- Upper half of a glowing ring round the front left propeller of a toy quadcopter. It must spread the light of eight LEDs and stay on in a crash: 10 N on the ring's front, at z 32.
- Datum: rotor shaft and floor; angle 0 points at the body, anticlockwise from above.
- Trough below: outer lip radius 29.8 to 30.5, top z 32; inner wall radius 25.2 to 25.9, top z 33.4.
- Its three hooks, at 90, 180 and 270°, are 2.4 wide. Their barbs reach out from radius 29.1 to 29.55, underside z 32.95.
- At 0° a fork, 1.2 wide, floor z 31.9, is free from radius 26 to 28.4.
- LED strip: radius 26.7 to 26.95, top z 34.2, LEDs 37° apart, centred on 180°. Keep it down.
- The wing above has pockets, about 3.1 x 4.3, at radius 29 and -22, -33.5 and -45°, for white lugs up to z 38.2. The wing's edge lies at radius 28.8, so the pockets are open toward the rotor.
- Blades sweep radius 22.5.
- 200,000 a year.

Light has to pass through the part and its catches have to flex, so milky PP suits both. It is injection moulded with a 0.7 mm wall. The outside is flush with the trough at radius 30.5 and rounds over to an almost upright inner wall, 2.7 mm clear of the blades.

Inside are three catches, each 10° long, that pass 0.4 mm under the barbs with 0.15 mm of height to spare. Only 0.25 mm of each catch's back is square. The rest is a 45° ramp, so that the catch strips off the core without slides.

If the cover turned, the catches could leave the hooks. A 0.9 mm key drops into the fork with 0.15 mm each side, which allows about 0.3° of turn. Seven small ribs, set between the LEDs, end 0.15 mm above the strip and keep it down. The three lugs are moulded on and stand in the wing's pockets with about 0.3 mm on the three closed sides. Solid lugs would be about 2.5 mm thick on a 0.7 mm wall, so they would show sink marks and hold up the cooling of every shot. These are therefore cored from below, to 0.7 mm at sides and top.

The part in CadQuery (millimetres):

```python
"""Left ring cover."""

import math
import cadquery as cq

DRAFT, LEAST_DRAFT = 1, 0.6
WALL = 0.7  # of the PP mouldings, as thin as they fill
RING_R, DUCT_R = 30.5, 25.2
RING_Z, LIP_Z, SEAM_Z = 30.5, 32, 33.4  # underside, outer seam, inner seam
TROUGH_Z = RING_Z + WALL
SHOULDER, CROWN = (28, 37.1), (25.45, 36)  # where the cover's arcs meet, as radius and height
HOOK_ANGLES = (90, 180, 270)
HOOK_R = 29.1
SILL_Z = 32.8
HOOK_PLAY = 0.05
LEDGE = 0.25  # the square part of a catch's back, as wide as strips off a core; the rest is a 45 degree ramp
CATCH_ARC = 10
KEY_Z = 32.2
KEY_END = 28.4
KEY_T = 0.9
LUG_ANGLES, LUG_R, LUG_SIZE, LUG_TOP = (22, 33.5, 45), 29, (2.6, 3.8), 38.2
STRIP_R = 26.7
STRIP_W = 3
LEDS, LED_PITCH = 8, 37
PAN_Z = 28.5


def tan(degrees):
    return math.tan(math.radians(degrees))


def turned(points, arc=360):
    """A solid of revolution about z, from radii and heights."""
    return cq.Workplane("XZ").polyline(points).close().revolve(arc, (0, 0, 0), (0, 1, 0))


def rib(length, thickness, root, tip):
    """A drafted rib along x."""
    wide = thickness / 2 + abs(tip - root) * tan(LEAST_DRAFT)
    return (
        cq.Workplane("YZ")
        .polyline([(-wide, root), (wide, root), (thickness / 2, tip), (-thickness / 2, tip)])
        .close()
        .extrude(length / 2, both=True)
    )


def duct_back(z):
    """Radius of the ring's inner wall on the LED strip's side."""
    return DUCT_R + WALL + (SEAM_Z - z) * tan(DRAFT)


def ring(grow=0.0):
    """The outside of a ring cover, run on down past its seams."""
    shoulder = cq.Edge.makeTangentArc(cq.Vector(RING_R, LIP_Z), cq.Vector(-0.03, 1), cq.Vector(*SHOULDER))
    section = (
        cq.Workplane("XZ")
        .moveTo(RING_R, LIP_Z)
        .threePointArc(shoulder.positionAt(0.5), SHOULDER)
        .tangentArcPoint(CROWN, relative=False)
        .lineTo(DUCT_R, SEAM_Z)
        .lineTo(DUCT_R, PAN_Z - 1)
        .lineTo(RING_R, PAN_Z - 1)
        .close()
    )
    if grow:
        section = section.offset2D(grow, "intersection")
    return section.revolve(360, (0, 0, 0), (0, 1, 0))


def lug():
    """A lug of a front ring that stands in the wing's leading edge."""
    return (
        cq.Workplane("XY", origin=(0, 0, SEAM_Z))
        .placeSketch(cq.Sketch().rect(*LUG_SIZE).vertices().fillet(0.9))
        .extrude(LUG_TOP - SEAM_Z, taper=DRAFT)
        .faces(">Z")
        .edges()
        .fillet(0.7)
    )


def lug_core():
    """The drafted room inside a lug, open below."""
    (length, width), top = LUG_SIZE, LUG_TOP - WALL
    inset = WALL + (LUG_TOP - SEAM_Z) * tan(DRAFT)  # the lug narrows toward its top
    across = rib(width, length - 2 * inset, LIP_Z, top).rotate((0, 0, 0), (0, 0, 1), 90)
    return rib(length, width - 2 * inset, LIP_Z, top).intersect(across)


def at_lug(body, angle):
    return body.translate((LUG_R, 0, 0)).rotate((0, 0, 0), (0, 0, 1), angle)


lug_side = -1

nose, root = HOOK_R + HOOK_PLAY, RING_R - 0.6
catch = turned([(RING_R - WALL, LIP_Z), (root, LIP_Z), (root, SILL_Z + root - nose - LEDGE), (nose + LEDGE, SILL_Z),
                (nose, SILL_Z), (nose, SILL_Z - 0.3)], CATCH_ARC)
behind = duct_back(KEY_Z) + 0.2
key = (
    cq.Workplane("XZ")
    .polyline([(behind, KEY_Z), (KEY_END - 0.4, KEY_Z), (KEY_END - 0.3, LUG_TOP), (DUCT_R, LUG_TOP),
               (DUCT_R, SEAM_Z + 0.2), (behind - 0.05, SEAM_Z + 0.2)])
    .close()
    .extrude(KEY_T, both=True)
)

strip_ribs = (  # ribs that keep the strip down
    cq.Workplane("XY", origin=(0, 0, TROUGH_Z + STRIP_W + 0.15))
    .polarArray(STRIP_R - 0.2, 180 - LED_PITCH * (LEDS - 2) / 2, LED_PITCH, LEDS - 1, fill=False)
    .rect(1.8, WALL)
    .extrude(3)
)
room = ring(-WALL).cut(strip_ribs)
blade = rib(4 * RING_R, KEY_T, LUG_TOP, KEY_Z).intersect(key).intersect(ring(-WALL / 2))

cover = ring()
for angle in LUG_ANGLES:
    cover = cover.union(at_lug(lug(), lug_side * angle))
cover = cover.cut(room)
for angle in LUG_ANGLES:  # the lugs are cored from below, so that they don't sink
    cover = cover.cut(at_lug(lug_core(), lug_side * angle))
cover = cover.cut(turned([(0, 20), (RING_R + 1, 20), (RING_R + 1, LIP_Z), (SHOULDER[0], LIP_Z), (SHOULDER[0], SEAM_Z), (0, SEAM_Z)]))
for angle in HOOK_ANGLES:  # catches for the frame's hooks
    cover = cover.union(catch.rotate((0, 0, 0), (0, 0, 1), angle - CATCH_ARC / 2))
cover = cover.union(blade)  # the key that keeps them under the hooks

result = cover
```
